A chain sprocket slides on the splined end of a tractor's axle and has to be held against a shoulder by one central M12 screw, tightened to about 10 kN. The sprocket's hub is 76 mm across, its bore opens to 45.4 mm at the face, and the axle ends 1 mm inside that face; this part passes the screw's force to the hub. It works in oil, goes in sideways through a 34.5 mm gap between hub and case wall, and 400 are wanted a year.

What's needed is a stiff disc with a hole, so I saw it from 60 mm S355 bar and drill it 13.5 mm. Oil protects it, and it needs no coating.

The 60 mm diameter gives a bearing ring 7.3 mm wide outside the 45.4 mm mouth, and stays within the hub. Because the axle ends 1 mm short, the washer always presses on the sprocket and not on the shaft.

It bends like a plate held at its rim and pulled at its middle. Across a diameter that is 10 kN / π × 18 mm = 57 N m, on a section of 46.5 × 6² / 6 = 279 mm³, or about 205 MPa. At 4 mm thickness the stress would be 460 MPa and the washer would dish. Six millimetres holds, and slips easily through the gap.

The model, in OpenSCAD:

```openscad
// End washer.

$fn = 96;

CLEAR = 13.5;           // clearance hole for M12
END_WASHER = [60, 6];   // diameter, thickness
eps = 0.01;

difference() {
    cylinder(d = END_WASHER[0], h = END_WASHER[1]);
    translate([0, 0, -eps])
        cylinder(d = CLEAR, h = END_WASHER[1] + 2 * eps);
}
```
